Lens, zoom motor and camera hang on the front of a moving ram, and need a cover that travels with them. Heights count from the lens's front, depths from its axis. Two clamps offer flat sides 126 mm apart, with an M4 tapped hole in each side, 26 mm behind the axis, at heights 84 and 137. The ram is 120 mm wide and its back lies 68 mm behind the axis. Leads run down inside, up to 58 mm in front of the axis. A switch hangs down to height 71, and the head of its screw to 69.35, above a 2 mm floor plate that will be welded into the cover's lower end; the ring light below can rise to 36. The cover slides through an opening in the head, 138 mm wide, whose front edge is 69 mm before the axis. At the lowest position the opening's upper edge lies at 266, and no gap may show there. 60 a year.

The ram already closes the back, so the cover can be a U of sheet that goes on from the front. I laser it from 2 mm 5052, bend it and paint it white with the floor welded in.

Its inside width is 126 mm, so it lies flat on the clamps and needs no brackets; four M4 button screws hold it. Outside it is 130 mm wide, 4 mm clear of the opening on each side. The screws' heads stand out 2.2 mm and pass the opening with 1.8 mm to spare. The front stands 66 mm before the axis, 3 mm inside the opening's edge, with 6 mm of room for the leads. The sides run back to 70 mm, just past the ram. Two 10 mm bevels at the front corners make four bends of 45°.

The height follows from the switch below and the opening above. The bottom is at 66, so the floor ends 3 mm under the switch, 1.35 mm under its screw's head and well above the ring light. The top is at 274, still 8 mm above the opening when the ram is lowest.

CAD program (build123d, mm):

```python
"""Ram sleeve."""

import math
from types import SimpleNamespace as Sizes
from build123d import *

UP = (0, 0, 1)
RIGHT = (1, 0, 0)
SIDES = (1, -1)
CUT = Mode.SUBTRACT
HEAD_X = -156
LEG_H = 430
GRANITE_H = 220
SHEET, BEND = 2, 2
GLASS_TOP = 210
BEAM_Y = 20
SLEEVE_W, SLEEVE_FRONT, SLEEVE_REAR, SLEEVE_BEVEL, SLEEVE_LOW, SLEEVE_TOP = 130, -66, 70, 10, 66, 274
SLEEVE_SECTION = [(-SLEEVE_W / 2, SLEEVE_REAR), (-SLEEVE_W / 2, SLEEVE_FRONT + SLEEVE_BEVEL, BEND), (SLEEVE_BEVEL - SLEEVE_W / 2, SLEEVE_FRONT, BEND),
                  (SLEEVE_W / 2 - SLEEVE_BEVEL, SLEEVE_FRONT, BEND), (SLEEVE_W / 2, SLEEVE_FRONT + SLEEVE_BEVEL, BEND), (SLEEVE_W / 2, SLEEVE_REAR)]
WORKING_DISTANCE, OPTIC_Y = 90, -192
NECK_TOP = 74
RING_GIVE = 5
CLAMP_ZS = (NECK_TOP + RING_GIVE, 132)
CLAMP_T = 10
METRIC = {2.5: (0.45, 2.9, 4.5, 2, 5), 3: (0.5, 3.4, 5.5, 2.5, 6.5), 4: (0.7, 4.5, 7, 3, 7.5), 5: (0.8, 5.5, 8.5, 4, 9.5),
          6: (1, 6.6, 10, 5, 11), 8: (1.25, 9, 13, 6, 14.5), 10: (1.5, 11, 16, 8, 17.5), 24: (3, 26, 36, 19, 40)}


def frame(origin, z=UP, x=None):
    return Plane(origin, x_dir=x, z_dir=z).location


def grid(xs, ys, zs):
    return [(x, y, z) for x in xs for y in ys for z in zs]


TABLE = Pos(0, 0, LEG_H + GRANITE_H)
OPTIC = TABLE * Pos(HEAD_X, BEAM_Y + OPTIC_Y, GLASS_TOP + WORKING_DISTANCE)


def screws(d, length, grip, at, points, out, sink=0, head="Cap"):
    """Screws whose tapped holes open at the points. Their heads lie a grip further out, in counterbores of depth sink."""
    mouths = [a * frame(p, out) for a in (at if isinstance(at, list) else [at]) for p in points]
    return Sizes(d=d, length=length, grip=grip, sink=sink, head=head, mouths=mouths, depth=math.ceil(length - grip + 2 * METRIC[d][0]))


def both_sides(d, length, grip, at, points, out, **more):
    right, left = (screws(d, length, grip, at, [(s * x, y, z) for x, y, z in points], (s * out[0], *out[1:]), **more) for s in SIDES)
    right.mouths += left.mouths
    return right


SLEEVE_SCREWS = both_sides(4, 10, SHEET, OPTIC, grid([SLEEVE_W / 2 - SHEET], [26], [z + CLAMP_T / 2 for z in CLAMP_ZS]), RIGHT, head="Button")


def rod(d, z0, z1, places=(Location(),), mode=Mode.ADD):
    with Locations(*[at * Pos(0, 0, (z0 + z1) / 2) for at in places]):
        Cylinder(d / 2, abs(z1 - z0), mode=mode)


def outline(plane, corners):
    """A closed sketch through corners (u, v) or (u, v, radius)."""
    area = sum(a[0] * b[1] - a[1] * b[0] for a, b in zip(corners, [*corners[1:], corners[0]]))
    with BuildSketch(plane) as sketch:
        Polygon(*[c[:2] for c in corners[::1 if area > 0 else -1]], align=None)
        for u, v, *radius in corners:
            if radius:
                fillet(sketch.vertices().sort_by_distance((u, v, 0))[0], radius[0])
    return sketch.sketch


def skins(section, t):
    """Both surfaces of a bent sheet. It lies left of the section, whose corners carry the inner bend radii."""
    runs = [(Vector(*b[:2]) - Vector(*a[:2])).normalized() for a, b in zip(section, section[1:])]
    near, far = [], []
    for (u, v, *r), a, b in zip(section, [runs[0], *runs], [*runs, runs[-1]]):
        shift, outer = Vector(-a.Y - b.Y, a.X + b.X) * (t / (1 + a.dot(b))), a.cross(b).Z > 0
        near.append((u, v, *[q + t * outer for q in r]))
        far.append((u + shift.X, v + shift.Y, *[q + t * (not outer) for q in r]))
    return near, far


def bent(plane, section, t):
    near, far = skins(section, t)
    return outline(plane, near + far[::-1])


def local(at, places):
    return [at.inverse() * p for p in places]


def clear(at, *patterns, play=0):
    for p in patterns:
        rod(METRIC[p.d][1] + play, 0, p.grip, local(at, p.mouths), CUT)
        if p.sink:
            rod(METRIC[p.d][4], p.grip, p.grip + p.sink, local(at, p.mouths), CUT)


with BuildPart() as sleeve:
    extrude(bent(Plane.XY.offset(SLEEVE_LOW), SLEEVE_SECTION, SHEET), SLEEVE_TOP - SLEEVE_LOW)
    clear(OPTIC, SLEEVE_SCREWS)

result = sleeve.part
```
